A motor's power lead enters through a plastic block that is screwed to a flat on the metal housing. The joint between the two has to keep out water at IP67.

Measured from the block's front edge and its centreline:
- in the housing, a slot for the wires, 8.6 mm wide and 3.4 long, centred 11.2 mm back;
- in the block's underside, a recess 15.8 mm wide, from 0.7 to 16.7 mm back and 0.8 mm deep;
- the housing's flat ends 16.5 mm back;
- two M2 screws, 10 mm either side and 10.5 mm back, pull the block down until plastic meets metal.

Coolant mist and oil are likely; temperatures start at -10 °C. One per motor, 50,000 a year.

Since the block comes down on metal, the recess sets the squeeze, not the screws. Sheet of 1 mm in a depth of 0.8 mm is pressed by a fifth, enough to seal and light enough for two M2 screws. Nitrile rubber stands the oil, and a steel-rule die cuts it from sheet.

The gasket is a plain frame of 15.4 × 15.6 mm. That leaves 0.2 mm to the recess all round, so it drops in easily, and its rear edge stops exactly where the housing's flat ends. The web is 3 mm wide on every side, a broad path against small scratches and stiff enough to handle.

The opening is then 9.4 × 9.6 mm. It clears the slot by 0.4 mm at each side and 0.6 mm at the rear, so rubber does not lie over the wires, and the web has room to spread inward when it is squeezed. Corners are rounded to 1 mm.

CAD program (build123d, mm):

```python
"""Lead gasket."""

from build123d import *

GASKET_W = 15.4
GASKET_FRONT = 0.9
GASKET_REAR = 16.5
GASKET_T = 1
GASKET_WEB = 3

with BuildPart() as gasket:
    with BuildSketch():
        with Locations((0, (GASKET_FRONT + GASKET_REAR) / 2)):
            RectangleRounded(GASKET_W, GASKET_REAR - GASKET_FRONT, 1)
            RectangleRounded(GASKET_W - 2 * GASKET_WEB, GASKET_REAR - GASKET_FRONT - 2 * GASKET_WEB, 1, mode=Mode.SUBTRACT)
    extrude(amount=GASKET_T)

result = gasket.part
```
